- Moving rod of a small steam relief valve on a pressure cooker. It presses a silicone nose on the seat and lifts when the pressure is too high.
- Datum: the flat back of the nose's socket, measuring up along the rod.
- Nose: a moulded cone, 6.8 mm across, with a 2.8 mm bore, 1.5 mm long, from 0 to 1.5. Below the bore, its socket has room for a 4 mm end, 1.2 mm long. It is stretched on by hand.
- Spring: 5.8 mm outside, 4.9 mm inside, its lower end at 2.7. It pushes with 3.4 N shut and 3.8 N open.
- Cap above: 4.3 mm guide bore from 14.2 to a closed end at 17.5. The spring's room below it is 7.2 mm across and begins at 3.5.
- Lift: 1.5 mm, ended by the cap.
- Salty steam; it may stand unused for years and must not stick.
- 200,000 a year.

Heading makes this shape from wire with almost no waste, which pays at 200,000 a year. The collar is upset and the groove rolled. Stainless 304, passivated, keeps the rod from rusting into its guide.

The stem is 4 mm, loose by 0.3 mm in the cap's bore so that deposits don't jam it. It ends at 16.0 mm, 1.5 mm short of the bore's closed end: the rod's own length sets the lift. When shut, it still reaches about 1.8 mm into the guide, and a 0.7 mm chamfer leads it in at assembly.

The collar, 6 mm across and 1.2 mm thick, carries the spring on top and backs the nose below. When the rod lifts, the collar enters the 7.2 mm room and leaves 0.6 mm all round for steam.

The nose grips a 3.2 mm groove. Its 2.8 mm bore is stretched 14% there, and the 4 mm end beyond keeps it from slipping off.

CAD program (CadQuery, mm):

```python
"""Safety rod. z = 0 is the lower side of the groove that holds its seal."""

import cadquery as cq

WASHER_SQUEEZED = 1.2
SAFETY_Z = 163 + WASHER_SQUEEZED  # height of its flat seat, plus the washer
HEAD_Z = 176.5  # face of the upper handle
RED_CAP_Z = HEAD_Z + 0.3  # the cap is tightened on the valve's body, clear of the handle
SAFETY_LIFT = 1.5
SAFETY_SEAT, SAFETY_BORE = 1, 5  # the seat is the edge of the bore
ROD_ROOF = 7.5
STEM_D, STEM_END, ROD_COLLAR_D, ROD_COLLAR_H = 4, 1.2, 6, 1.2
SEAL_GROOVE_D = 3.2
NOSE_TIP_D = 2.8
NOSE_L = 2.9
NOSE_GRIP = 1.5
POPPET_Z = SAFETY_Z + SAFETY_SEAT + NOSE_L - (SAFETY_BORE - NOSE_TIP_D) / 2 - 0.2  # the nose is pressed on the seat

ROD_L = RED_CAP_Z + ROD_ROOF - SAFETY_LIFT - POPPET_Z
ROD_PROFILE = [
    (0, -STEM_END),
    (STEM_D / 2 - 0.4, -STEM_END),
    (STEM_D / 2, 0.4 - STEM_END),
    (STEM_D / 2, 0),
    (SEAL_GROOVE_D / 2, 0),
    (SEAL_GROOVE_D / 2, NOSE_GRIP),
    (ROD_COLLAR_D / 2, NOSE_GRIP),
    (ROD_COLLAR_D / 2, NOSE_GRIP + ROD_COLLAR_H),
    (STEM_D / 2, NOSE_GRIP + ROD_COLLAR_H),
    (STEM_D / 2, ROD_L - 0.7),
    (STEM_D / 2 - 0.7, ROD_L),
    (0, ROD_L),
]

result = cq.Workplane("XZ").polyline(ROD_PROFILE).close().revolve(360, (0, 0, 0), (0, 1, 0))
```
